- Function: the swinging leaf of a hand brake. Its working face pushes the overhang of a clamped sheet up through the fold.
- Datum: the hinge line and the middle of its length. The working face lies in a plane through the hinge line.
- Hinge blocks: welded on at each end, inner faces 384 mm from the middle. Each runs from 17 to 74 mm out from the hinge line, 12.5 mm to either side of the working plane.
- Bed: its top is level with the hinge line. Its front face drops 44.5 mm straight down from that line.
- Lowered, the leaf must stop level with the bed, with a seam of 0.5 mm or less.
- Bench top: 57 mm below the hinge line.
- Load: 2.2 kN spread over 762 mm, 15 mm from the hinge line. Bow should stay under 1 mm.
- The face must not put paint on the sheet.
- Quantity: 3,000 a year.

The leaf spans 768 mm between its blocks, so bending stiffness decides the section. A flat bar stiff enough would be about 25 mm thick and weigh 10 kg. A 70 x 50 x 6 angle in S235 does it with 3.8 kg: milled on both outer faces to 69.5 x 49.5 x 5.5 mm, it bows 0.7 mm under 2.2 kN.

The second leg hangs down when the leaf is level, and clears the bench by 7.5 mm. Along its free edge the milling leaves a land 0.3 mm high and 11 mm wide. It overlaps the lower 6 mm of the bed's front face, stops the leaf level and sets the seam at 0.3 mm.

The blocks are welded to the ends of the working leg. S235 suits this, and the leaf needs no holes. The working face and the outside of the rib are masked from paint and oiled.

CAD program (CadQuery, mm):

```python
"""Leaf, drawn with its working face down; the hinge line runs along x at y = -SEAM, z = 0."""

import cadquery as cq

FACE_W, ANGLE_T = 69.5, 5.5     # root and toes without their rolled radii
LEAF_RIB = 49.5
HALF_LEAF = 384
SEAM, LAND_W = 0.3, 11      # a land as high as the seam, along the leaf's rib, stops it level


def make_angle(half_length, rib):
    """Heel on the x axis, working face along +y, rib along +z."""
    return (
        cq.Workplane("YZ")
        .polyline([
            (0, 0),
            (FACE_W, 0),
            (FACE_W, ANGLE_T),
            (ANGLE_T, ANGLE_T),
            (ANGLE_T, rib),
            (0, rib),
        ])
        .close()
        .extrude(half_length, both=True)
    )


land = (
    cq.Workplane("XY", origin=(0, -SEAM, LEAF_RIB - LAND_W))
    .box(2 * HALF_LEAF, SEAM, LAND_W, centered=(True, False, False))
)
leaf = make_angle(HALF_LEAF, LEAF_RIB).union(land)

result = leaf
```
